- Covers a castor corner of an indoor mobile robot and closes off the electronics above it.
- Datum: the floor under the machine's centre. The part sits at the corner toward −x and +y.
- It rests on a steel shelf, top at z 170, with tapped M4 holes at (−255, 235) and (−140, 354).
- Neighbouring covers end at y 206 along the side and at x −112 along the end. A tray's underside is at z 215.
- A safety scanner, 72 mm across, hangs at (−230, 338) with its lowest point at z 175. It must see 270° outwards.
- Beneath, the castor's tyre can rise to z 125 at the outer edge.
- Stay within x −295 and y 405.
- It gets kicked and wiped. 40 a year.

Forty a year of a stepped, rounded shell is work for nylon powder printing, in PA12 with 3 mm walls, then painted.

The scanner and the tyre fix the heights. The roof lies on the shelf and tops out at z 173, 2 mm under the scanner. The outer skirt hangs down to z 127, 2 mm above the highest tyre. Its outline reaches x −284 and y 392 with a 45 mm corner radius.

An inner wall rises from the roof to z 213.5, just short of the tray, and screens the electronics. Its faces are at x −226 and y 335, slightly behind the scanner's centre on both axes, and a slanted face joins them behind the scanner. The 270° view therefore stays free.

The sides toward the neighbouring covers are open, with 1 mm gaps. Two 4.5 mm holes take the screws from above.

CAD program (CadQuery, mm):

```python
"""Mirrored fender."""

import cadquery as cq

SHELF_Z = 165
SHELF_T = 5
TRAY_Z = 215
WALL = 3
COVER_R = 45
FENDER_Z = 127
LEDGE_Z = 173
FENDER_OUT, FENDER_FROM = (284, 392), (113, 207)
CORE_OUT = (226, 335)
CORE_FLATS = (140, 250)
FENDER_SCREWS = [(255, 235), (140, 354)]
SHELF_TOP = SHELF_Z + SHELF_T
FREE = {3: 3.4, 4: 4.5, 5: 5.5, 6: 6.6, 8: 9}


def corner_plan(out, start, radius, z):
    return (
        cq.Workplane("XY", origin=(0, 0, z))
        .moveTo(*start)
        .lineTo(out[0], start[1])
        .lineTo(out[0], out[1] - radius)
        .tangentArcPoint((out[0] - radius, out[1]), relative=False)
        .lineTo(start[0], out[1])
        .close()
    )


def inward(point, by):
    return point[0] - by, point[1] - by


def make_fender():
    def core(inset, z):
        (x, y), (flat_x, flat_y), start = inward(CORE_OUT, inset), inward(CORE_FLATS, 0.4 * inset), inward(FENDER_FROM, inset)
        return (
            cq.Workplane("XY", origin=(0, 0, z))
            .polyline([start, (x, start[1]), (x, flat_y), (flat_x, y), (start[0], y)])
            .close()
        )

    return (
        corner_plan(FENDER_OUT, FENDER_FROM, COVER_R, FENDER_Z)
        .extrude(LEDGE_Z - FENDER_Z)
        .faces(">Z")
        .edges("not (<X or <Y)")
        .fillet(4)
        .cut(corner_plan(inward(FENDER_OUT, WALL), inward(FENDER_FROM, 1), COVER_R - WALL, FENDER_Z).extrude(SHELF_TOP - FENDER_Z))
        .union(core(0, LEDGE_Z).extrude(TRAY_Z - 1.5 - LEDGE_Z))
        .cut(core(WALL, SHELF_TOP).extrude(TRAY_Z - SHELF_TOP))
        .cut(cq.Workplane("XY").pushPoints(FENDER_SCREWS).circle(FREE[4] / 2).extrude(TRAY_Z))
    )


def make_mirrored_fender():
    return make_fender().mirror("YZ")


result = make_mirrored_fender()
```
